A pool cleaner's propeller, 58 mm across, blows upward and needs a duct round it. Heights are from the roof it stands over, radii from the pump's axis. The blades run from 24 to 32 mm up. Four screw bosses, 15 mm up, stand at 35 mm to either side and 16 mm ahead and behind. About 12 m³/h comes in from all sides below the duct. From above, the outlet's collar, 59.4 mm outside, is lowered blind down to 39 mm and must find the duct by itself. With the filter out, a 12 mm test finger coming from the side must not reach the blades. The pump raises 0.03 bar, in chlorinated water. We build 30,000 a year.

The loads are small, so this is a plain ABS moulding and the work lies in its bore. It is 60.2 mm wide near the top and about 60.6 at the blades, the taper the core needs, which leaves the tips 1.3 mm. At the foot it opens in a bell to 65 mm, so that water from the sides turns in smoothly.

The duct ends 46 mm up and overlaps the collar by 7 mm. A chamfer 1.3 mm wide and 2.5 high at its mouth leads the collar in.

Against fingers, sixteen bars hang from the flange to 1 mm above the roof. They are 2.2 mm thick, and the gaps between them are 10.6 mm at the flange and 11.2 at their thinner feet. Ears on the 2.5 mm flange meet the four bosses.

The model, in CadQuery:

```python
"""Flow guide. Its origin is on the pump's axis at the flange's underside, 15 mm above the roof.

PUMP_Y, GUIDE_SCREWS, GUIDE_Z, GUIDE_TOP and TURRET_Z (the roof) are in the whole robot's coordinates."""

import math
import cadquery as cq

SIDES = (1, -1)
DRAFT = 1
CLEAR_3 = 3.4
PUMP_Y = 18
LEAD_IN = (1.3, 2.5)
TURRET_Z = 160
GUIDE_Z, GUIDE_TOP, GUIDE_SCREWS = 175, 206, [(s * 35, PUMP_Y + k * 16) for s in SIDES for k in SIDES]
GUARD_BARS = 16
GUIDE_D = 60

r, top, (lead, rise) = GUIDE_D / 2, GUIDE_TOP - GUIDE_Z, LEAD_IN
guide = (
    cq.Workplane("XZ")
    .polyline([(r + 2.6, 0), (r + 8.4, 0), (r + 8.4, 2.5), (r + 4.4, 2.5), (r + 2.8, 4), (r + 2.3, top), (r + 0.1 + lead, top), (r + 0.1, top - rise), (r + 0.4, 5), (r + 1, 2)])
    .close()
    .revolve(360, (0, 0, 0), (0, 1, 0))
)

# Bars keep fingers from the impeller
bars = (
    cq.Workplane("XY")
    .workplane(invert=True)
    .polarArray(r + 5.5, 180 / GUARD_BARS, 360, GUARD_BARS)
    .rect(5.4, 2.2)
    .extrude(GUIDE_Z - TURRET_Z - 1, taper=DRAFT)
)
guide = guide.union(bars)

for x, y in GUIDE_SCREWS:
    reach, angle = math.hypot(x, y - PUMP_Y), math.degrees(math.atan2(y - PUMP_Y, x))
    ear = (
        cq.Workplane("XY")
        .box(reach + 4.5 - (r + 3), 9, 2.5, centered=(False, True, False))
        .edges("|Z and >X")
        .fillet(4.4)
        .translate((r + 3, 0, 0))
        .rotate((0, 0, 0), (0, 0, 1), angle)
    )
    hole = cq.Workplane("XY").center(x, y - PUMP_Y).circle(CLEAR_3 / 2).extrude(3)
    guide = guide.union(ear).cut(hole)

result = guide
```
